This plate is the last piece of a wafer robot's arm. Users screw their own wafer forks onto it, and it brings them vacuum.

Distances are forward from the wrist's axis.

- Wrist block: a ledge from 34 to 48 mm, 72 mm wide. Four M3 threads lie at 41 mm, 12 and 26 mm to each side.
- Vacuum comes up through the ledge at 41 mm, on the centre line, sealed by a 4 × 1 mm O-ring.
- Fork: four M3 screws, 20 × 48 mm apart and centred at 70 mm. Its O-ring seals round a 30 × 36 mm port on the top face.
- The fork lies flat, so nothing may stand proud on top.
- Load: 0.68 kg, centred up to 220 mm out.
- A wafer's charge must drain through the plate.
- One per robot, 300 a year.

Air must get from 41 to 70 mm inside a plate that is flat on top, so the passage goes into the underside. I mill the blade from 6061, 3 mm thick, from both sides. A channel 4.5 mm wide and 1.8 mm deep links the two points. A shallow recess 10.2 mm wide round it lets a 0.5 mm strip, bonded in with 0.1 mm of glue, close it flush. The strip has a 2.8 mm hole at 41 mm to let the air in, and the wrist block's O-ring seals against the strip round that hole.

On top, the port is a 0.5 mm deep pocket. Where it crosses the channel, 0.7 mm of metal remains. The fork's threads stand 24 mm off centre and leave an unbroken rim of 4.5 mm beside the pocket for the O-ring. In front the rim is 3 mm.

The four mounting screws are countersunk. At the ledge's edge, 0.68 × 9.81 × 0.172 = 1.15 Nm gives about 13 MPa. Where the pocket, channel and fork threads weaken the plate it stays under 20 MPa, so 3 mm is ample. A conductive PTFE coat drains the charge, which plain anodising would block. The strip's recess and the face on the ledge are masked from the coat, because glue won't hold on PTFE and the charge passes to the wrist block through bare metal.

The model, in OpenSCAD:

```openscad
// Blade. The root of the end effector. The fork for each size of wafer is the user's: it screws on by four M3, and its O-ring seals round the pad.

$fn = 96;
eps = 0.01;

LEDGE_X = 34;
BLADE_TIP = 88;
BLADE_W = 66;
BLADE_T = 3;

// PAD: the port's pocket, where -61 kPa draws the fork down with 60 N
PORT_X = 41;
PAD_X = 70;
PAD_L = 30;
PAD_W = 36;
PAD_DEEP = 0.5;

STRIP_T = 0.5;
GLUE = 0.1;
M3 = 3;
M3_CLEAR = 3.4;

function near_far(spots) = [for (s = spots, side = [-1, 1]) [s[0], side * s[1]]];

BLADE_SCREWS = near_far([[PORT_X, 12], [PORT_X, 26]]);
FORK_SCREWS = near_far([[PAD_X - 10, 24], [PAD_X + 10, 24]]);

half = BLADE_W / 2;

module outline() {
    hull()
        for (side = [-1, 1]) {
            translate([LEDGE_X + 0.2 + 1, side * (half - 1)]) circle(1);
            translate([BLADE_TIP - 3, side * (half - 3)]) circle(3);
        }
}

module oblong(length, width, r) {
    offset(r) square([length - 2 * r, width - 2 * r], center = true);
}

// A slot in the underside, from the port to the pad.
module slot(width, depth) {
    translate([0, 0, -eps])
        linear_extrude(depth + eps)
            hull()
                for (x = [PORT_X, PAD_X])
                    translate([x, 0]) circle(d = width);
}

module bore(d, spots) {
    for (s = spots)
        translate([s[0], s[1], -eps])
            cylinder(d = d, h = BLADE_T + 2 * eps);
}

module countersink(d, spots) {
    depth = d / 2 - 0.25;
    for (s = spots)
        translate([s[0], s[1], BLADE_T - depth])
            cylinder(r1 = 0.25, r2 = d / 2 + eps, h = depth + eps);
}

// A countersunk screw's clearance hole.
module flush(spots) {
    bore(M3_CLEAR, spots);
    countersink(2.24 * M3, spots);
}

difference() {
    linear_extrude(BLADE_T) outline();

    translate([PAD_X, 0, BLADE_T - PAD_DEEP])
        linear_extrude(PAD_DEEP + eps)
            oblong(PAD_L, PAD_W, 8);

    slot(10.2, STRIP_T + GLUE);
    slot(4.5, 1.8);  // vacuum channel in the underside
    bore(2.8, [[PAD_X, 0]]);
    flush(BLADE_SCREWS);
    bore(M3, FORK_SCREWS);  // tapped through
}
```
